The front of a round warehouse robot needs one panel for its controls. Datum: the robot's vertical axis at floor level.

- Opening in the covers: radius 250 mm, about 51.7° to each side, 33.5 to 105.5 mm high.
- Two steel brackets stand behind it at x = ±153, their front faces 171 mm ahead of the axis. Each has a screw hole 44 mm high.
- Left bracket: carries the stop button in its own guard, 44 × 34 mm at the bracket and flaring forward by 1° a side, centred 75 mm high, which must pass through the panel without touching it.
- Right bracket: takes the main switch (16 mm thread, 75 mm high), clamped through panel and bracket together.
- Also to be held: a start button and four lamps (16 mm), two small buttons (8 mm), and a light-bar lens 118 × 14 mm, 46 mm high, with screws at x = ±66 through 2 mm ears, whose front faces lie 230.6 mm ahead of the axis.
- A buzzer behind must be heard.
- 1,500 a year.

Round-bodied controls need flat seats, but the panel is curved. So each control that the panel holds sits in a well with a flat floor 3 mm thick, sunk into a 3 mm skin of 249.5 mm radius. So many wells, windows and bosses in one piece call for moulding, and 1,500 a year pay for the tool. PC-ABS is tough enough for knocks.

All recesses open straight forward, with 1° or more of draft. The outer mould half forms them all, without slides.

The stop button's opening clears the guard by 0.4 mm all round, so a blow on the button goes into steel. The main switch's well has its back 171 mm from the axis, flat against the right bracket.

Bosses behind take thread-forming screws: two for the brackets and two for the lens. Two 4 mm holes let the buzzer out. A shallow pocket, 4 mm deep, surrounds the controls at each end.

The part in build123d (millimetres):

```python
"""Control panel."""

from math import radians, tan
from build123d import *

BODY_R = 250
WALL, SEAM, DRAFT = 3, 1, 1
SHELL_TOP = 167
PANEL_R, PANEL_ANGLE, PANEL_Z, PANEL_TOP = 249.5, 51.5, 34, 105
POCKET_X, POCKET_W, POCKET_Z, POCKET_H, POCKET_DEPTH = 142, 92, 76, 46, 4
SWITCH_X, SWITCH_Y, SWITCH_Z, BUTTON_HOLE = 153, 171, 75, 16.2
CUP_W = 44
CUP_H = 34
START_X, START_Y = -114, 210
SMALL_BUTTONS, SMALL_HOLE = [(112, 214), (128, 204)], 8.2
SOUND_HOLES, SOUND_D = [(-27, 66), (0, 66)], 4
LAMP_Z, LAMPS = 80, [(-40.5, 244), (-13.5, 248), (13.5, 248), (40.5, 244)]
PANEL_WELLS = [(START_X, SWITCH_Z, START_Y, 21, BUTTON_HOLE), *[(x, LAMP_Z, y, 11, SMALL_HOLE) for x, y in SMALL_BUTTONS],  # x, z, floor, well, hole
               (SWITCH_X, SWITCH_Z, SWITCH_Y + WALL, 26, BUTTON_HOLE), *[(x, LAMP_Z, y, 19.4, BUTTON_HOLE) for x, y in LAMPS]]
PANEL_SCREW_Z = 44
LENS_W, LENS_H, LENS_Y, LENS_EAR, LENS_SCREW_X = 118, 14, 228.6, 2, 66
FRONT_LIGHT_Z = 46
UP = (Align.CENTER, Align.CENTER, Align.MIN)
DOWN = (Align.CENTER, Align.CENTER, Align.MAX)
CUT = Mode.SUBTRACT
SIDES = (-1, 1)


def facing(point, way):
    """A place at the point, with its z along the way."""
    return Plane(origin=point, z_dir=way).location


def upright(y):
    """The plane across the robot at y: x to the right, z up, its normal toward the panel end."""
    return Plane.XZ.offset(-y)


def turned(*profile):
    """Half section of a round piece about z, from (radius, z) points."""
    with BuildSketch(Plane.XZ) as section:
        Polygon(*profile, align=None)
    return section.sketch


def sector(angle, z):
    """A wedge from the centre toward the panel end, so many degrees to each side."""
    reach = 1.2 * BODY_R
    with BuildSketch(Plane.XY.offset(z)) as wedge:
        Polygon((0, 0), (-reach * tan(radians(angle)), -reach), (reach * tan(radians(angle)), -reach), align=None)
    return wedge.sketch


def panel_pockets(grown):
    """The two shallow pockets at the panel's ends, or with a wall round them their backs."""
    with BuildPart() as pockets:
        with BuildSketch(upright(-BODY_R)):
            with Locations([(side * POCKET_X, POCKET_Z) for side in SIDES]):
                RectangleRounded(POCKET_W + 2 * grown, POCKET_H + 2 * grown, 5 + grown)
        extrude(amount=-110, taper=DRAFT)
        Cylinder(PANEL_R - POCKET_DEPTH - grown, SHELL_TOP, align=UP, mode=CUT)
    return pockets.part


def panel_recesses():
    """Pockets, button wells and windows, as the cavity half forms them."""
    face = upright(-BODY_R - 1)
    with BuildPart() as recesses:
        add(panel_pockets(0))
        for x, z, floor, d, _ in PANEL_WELLS:
            with Locations(facing((x, -floor, z), (0, -1, 0))):
                Cone(d / 2, d / 2 + 0.7, 40, align=UP)
        with BuildSketch(face):
            with Locations((-SWITCH_X, SWITCH_Z)):
                RectangleRounded(CUP_W + 3.6, CUP_H + 3.6, 5.8)
        extrude(amount=SWITCH_Y - BODY_R - 10, taper=DRAFT)
        with BuildSketch(face):
            with Locations((0, FRONT_LIGHT_Z)):
                SlotOverall(LENS_W + SEAM / 2, LENS_H + SEAM / 2)
            with Locations(SOUND_HOLES):
                Circle(SOUND_D / 2)
        extrude(amount=-15, taper=DRAFT)
    return recesses.part


bosses = [((side * LENS_SCREW_X, -LENS_Y - LENS_EAR, FRONT_LIGHT_Z), 2.3, 7) for side in SIDES]
bosses += [((side * SWITCH_X, -SWITCH_Y, PANEL_SCREW_Z), 2.8, 20) for side in SIDES]
lean = WALL * tan(radians(DRAFT))
with BuildPart() as panel:
    revolve(turned((PANEL_R - WALL, PANEL_Z + lean), (PANEL_R + WALL, PANEL_Z - lean),
                   (PANEL_R + WALL, PANEL_TOP + lean), (PANEL_R - WALL, PANEL_TOP - lean)), Axis.Z)
    add(panel_pockets(WALL))
    for x, z, floor, d, _ in PANEL_WELLS:
        with Locations(facing((x, WALL - floor, z), (0, -1, 0))):
            Cone(d / 2 + 2.5, d / 2 + 3.2, 40, align=UP)
    for foot, pilot, depth in bosses:
        with Locations(facing(foot, (0, -1, 0))):
            Cone(pilot / 2 + 2, pilot / 2 + 2.5, 30, align=UP)
            Cone(pilot / 2, pilot / 2 - 0.01 * depth, depth, align=UP, mode=CUT)
    with BuildSketch():
        add(sector(PANEL_ANGLE, 0))
        Circle(PANEL_R, mode=Mode.INTERSECT)
    extrude(amount=SHELL_TOP, mode=Mode.INTERSECT)
    add(panel_recesses(), mode=CUT)
    for x, z, floor, _, hole in PANEL_WELLS:
        with Locations(facing((x, -floor, z), (0, -1, 0))):
            Cylinder(hole / 2, 2 * WALL, align=DOWN, mode=CUT)

result = panel.part
```
